- Six a year: the lid of a robot's electronics backpack.
- Datum: the robot's midline, and heights above its pelvis deck.
- Side panels: 5 mm thick, 54 to 59 mm out on both sides. M2 threads in their rear edges, 56.5 mm out, at heights 73 and 119 mm. From about 120 mm up, these edges curve rearward on a 20 mm radius.
- Backpack roof: top at 137 mm.
- Inside: a 40 mm fan, centre 21 mm to the robot's left and 97 mm up, 11 mm in front of the lid. It draws air in through the lid.
- To be carried: a control board, 60 x 42 mm, M3 holes 52 x 34 mm apart; a converter, 43 x 21 mm, M3 holes 35 mm apart; a rocker switch for a 12.9 x 19.2 mm cut-out, reachable from outside.
- Load: only these light parts, shaken in falls.

A flat lid with many openings is a laser job: 1.5 mm 5052-H32, no folds. The sheet also takes clinched M3 standoffs, six of them in drilled 4.2 mm holes, so the boards' screws do not show outside.

The lid is 120 mm wide and covers both side panels by 1 mm. Above 123 mm it narrows to 106 mm and passes between them up to 135.5 mm. At that step the panels' curve has already risen 0.3 mm, so they are eased there at fitting.

Six slots of 26 x 4.5 mm lie behind the fan. They open 676 mm², about three quarters of the fan's own ring of 880 mm², while the bars between them keep fingers out. Four more slots air the control board.

The control board fills the right half, away from most of the fan. The switch sits low on the left, beside the inlet, and the converter above it, near the top edge. Four M2 screws hold the lid.

The model, in build123d:

```python
"""Back plate. Lid of the backpack, with the fan's inlet, the servo switch, the body controller and the computer's converter; y is up, z forward"""

from build123d import *

THIN = 1.5
PLATE = 5
CLEAR = {2: 2.2, 2.5: 2.7, 3: 3.2}
CLINCH_D = 4.2
CHEST_WALL = 52.5
PACK_HALF = CHEST_WALL + THIN
PACK_Z = (58, 137)
BACK_SCREWS = [(s * (PACK_HALF + PLATE / 2), z) for s in (1, -1) for z in (73, 119)]
CONTROL_AT = (-22, 96)
CONTROL_HOLES = [(x, y) for x in (-26, 26) for y in (-17, 17)]
COMPUTER_Z = 97
FAN_X = 21
CONVERTER_AT = (30.5, 124.5)
CONVERTER_HOLES = [(-17.5, 0), (17.5, 0)]
SWITCH_AT, SWITCH_CUT = (45, 84), (12.9, 19.2)


def rounded(points, radius):
    """A polygon with round corners; a third number at a point is that corner's own radius."""
    corners = [p[:2] for p in points]
    if sum(a[0] * b[1] - a[1] * b[0] for a, b in zip(corners, corners[1:] + corners[:1])) < 0:
        corners.reverse()
    with BuildSketch() as shape:
        Polygon(*corners, align=None)
        for p in points:
            if r := p[2] if len(p) > 2 else radius:
                fillet(shape.vertices().sort_by_distance((*p[:2], 0))[0], r)
    return shape.sketch


def both_sides(half):
    """The points of an outline from those of its +x half."""
    return [*half, *((-p[0], *p[1:]) for p in reversed(half))]


def holes(d, points):
    with BuildSketch() as pattern:
        with Locations(*points):
            Circle(d / 2)
    return pattern.sketch


LID_STUDS = [(at[0] + x, at[1] + y) for at, points in ((CONTROL_AT, CONTROL_HOLES), (CONVERTER_AT, CONVERTER_HOLES)) for x, y in points]

wide, narrow = PACK_HALF + PLATE + 1, PACK_HALF - 1
with BuildPart() as lid:
    with BuildSketch():
        add(rounded(both_sides([(wide, 68), (wide, 123), (narrow, 123, 1), (narrow, PACK_Z[1] - THIN)]), 3))
        add(holes(CLEAR[2], BACK_SCREWS), mode=Mode.SUBTRACT)
        add(holes(CLINCH_D, LID_STUDS), mode=Mode.SUBTRACT)
        with Locations(SWITCH_AT):
            Rectangle(*SWITCH_CUT, mode=Mode.SUBTRACT)
        with Locations((FAN_X + 1, COMPUTER_Z)), GridLocations(0, 6.5, 1, 6):
            SlotOverall(26, 4.5, mode=Mode.SUBTRACT)
        with Locations(CONTROL_AT), GridLocations(0, 7, 1, 4):
            SlotOverall(40, 4, mode=Mode.SUBTRACT)
    extrude(amount=THIN)

result = lid.part
```
